Design the sliding seal of a dry vacuum piston that rocks by 6.3 degrees each way. Heights count from the centre it rocks about, upward to the vacuum side.

- Cylinder: bore 50 mm, hard-anodised and polished, with a 0.4 mm lead-in chamfer.
- Piston: flat face at +1 mm, rim 48.2 mm in diameter and 3 mm high, edge radius 1 mm.
- A retainer 48.6 mm in diameter clamps the seal from above. Its centring boss is 33.8 mm in diameter.
- Atmosphere is below, down to 95 kPa less above. The seal must tighten as the vacuum deepens.
- Side thrust of 21 N passes through it to the bore.
- Stroke 16 mm at 1,400 rpm, without any lubricant, for 4,000 hours.
- The cylinder is pushed over the piston at assembly.
- Yearly need: 40,000.

Running dry at an average of 0.75 m/s calls for filled PTFE. Skived tape is enough: the part is cut as a flat ring, and the cylinder folds its edge down as it slides over the piston. No mould is needed.

The gap between rim and bore is 0.9 mm, so 0.8 mm tape leaves 0.1 mm of play and the rim still backs the seal closely. The 34 mm hole centres on the retainer's boss.

The lip points down, toward atmosphere. Air gets behind it and presses it on the bore, harder as the vacuum deepens. The heel's inner radius of 1 mm matches the piston's edge.

Beyond the heel the lip is 2.5 mm long and, left free, flares by 12 degrees. Its edge then stands about 0.5 mm outside the bore's radius, so it springs against the wall before any vacuum has built up. Wear life remains to be tested.

CAD program (OpenSCAD, mm):

```openscad
// Cup, drawn folded and with its lip free. It is cut as a flat ring, about 55 mm across, that the cylinder folds down over the piston's rim;
// its spring-back and the outside air press the lip on the bore.

$fn = 180;

BORE = 50;
CUP_SEAT = 1;
CUP_T = 0.8;
CUP_HOLE = 34;
LIP_L = 2.5;
LIP_FLARE = 12;
CUP_BACK = CUP_SEAT + CUP_T;

HEEL_STEPS = 20;

// Point at radius r and angle a about the heel's centre
function heel(r, a) = [BORE / 2 - CUP_BACK + r * cos(a), r * sin(a)];

// End of the lip, on the side that leaves the heel at radius r
function lip(r) = heel(r, LIP_FLARE) + LIP_L * [sin(LIP_FLARE), -cos(LIP_FLARE)];

module cup_profile() {
    sweep = 90 - LIP_FLARE;
    polygon(concat(
        [[CUP_HOLE / 2, CUP_SEAT], [CUP_HOLE / 2, CUP_BACK]],
        [for (i = [0 : HEEL_STEPS]) heel(CUP_BACK, 90 - sweep * i / HEEL_STEPS)],
        [lip(CUP_BACK), lip(CUP_SEAT)],
        [for (i = [0 : HEEL_STEPS]) heel(CUP_SEAT, LIP_FLARE + sweep * i / HEEL_STEPS)]
    ));
}

module cup() {
    rotate_extrude()
        cup_profile();
}

cup();
```
